On the sloping tail of an outdoor robot, this cover closes a 180 × 80 mm opening with 8 mm corners, through which a hand reaches the fuses, and it carries the emergency stop, the main switch and the charging socket. From the opening's middle, six M4 rivet nuts sit in the steel shell at 0 and ±98 mm across and ±48 mm up; their 9 mm heads stand 1 mm proud, and a foam gasket fills that gap. The stop and the switch need 22.3 mm holes and have heads 40 and 30 mm across, the socket needs 20.3 mm with a 25 mm head, a fist may strike the stop with 200 N, and 100 covers are needed a year.

A flat plate is enough, because the rivet nuts' heads set the gasket's gap and the shell gives the slope. It is laser cut from 1.9 mm DC01 and powder coated against rain.

The plate measures 212 × 112 mm, so a 16 mm rim lies on the gasket all round, with the six 5 mm screw holes in the middle of that rim.

The emergency stop goes in the centre, where a hand finds it first and the push is shared by both rows of screws. The switch and the socket sit 55 mm to either side, which leaves at least 20 mm between heads for gloved fingers. A 200 N blow over the 96 mm between the rows makes 4.8 N m. Counting 100 mm of width less the stop's hole and the edges of the other two, which leaves 66 mm of steel, that is about 120 MPa, below the sheet's yield point of at least 140 MPa.

The part in FreeCAD (millimetres):

```python
"""Service panel. Carries the stop button, the main switch and the charging socket"""

import FreeCAD as App
import Part
from FreeCAD import Vector

GAUGE_14 = 1.9
SHELL_HOLE = 5
HATCH = (180, 80)
HATCH_RIM = 16
HATCH_SCREWS = [(i * (HATCH[0] + HATCH_RIM) / 2, k * (HATCH[1] + HATCH_RIM) / 2) for i in (-1, 0, 1) for k in (-1, 1)]
STOP_AT, SWITCH_AT, INLET_AT = (0, 0), (-55, 0), (55, 0)  # on that panel
STOP_HOLE, SWITCH_HOLE, INLET_HOLE = 22.3, 22.3, 20.3  # IEC 60947-5-1 and GX20 panel holes


def holes(piece, spots, diameter, depth):
    """Holes from the top down through the piece."""
    return piece.cut([Part.makeCylinder(diameter / 2, depth, Vector(x, y, 0)) for x, y in spots])


def hatch_cover(thickness, screw_hole):
    length, width = HATCH[0] + 2 * HATCH_RIM, HATCH[1] + 2 * HATCH_RIM
    cover = Part.makeBox(length, width, thickness, Vector(-length / 2, -width / 2, 0))
    corners = [e for e in cover.Edges if abs(e.CenterOfMass.z - thickness / 2) < 1e-6]
    cover = cover.makeFillet(HATCH_RIM / 2, corners)
    return holes(cover, HATCH_SCREWS, screw_hole, thickness)


panel = hatch_cover(GAUGE_14, SHELL_HOLE)
for spot, size in ((STOP_AT, STOP_HOLE), (SWITCH_AT, SWITCH_HOLE), (INLET_AT, INLET_HOLE)):
    panel = holes(panel, [spot], size, GAUGE_14)

result = panel
Part.show(result)
```
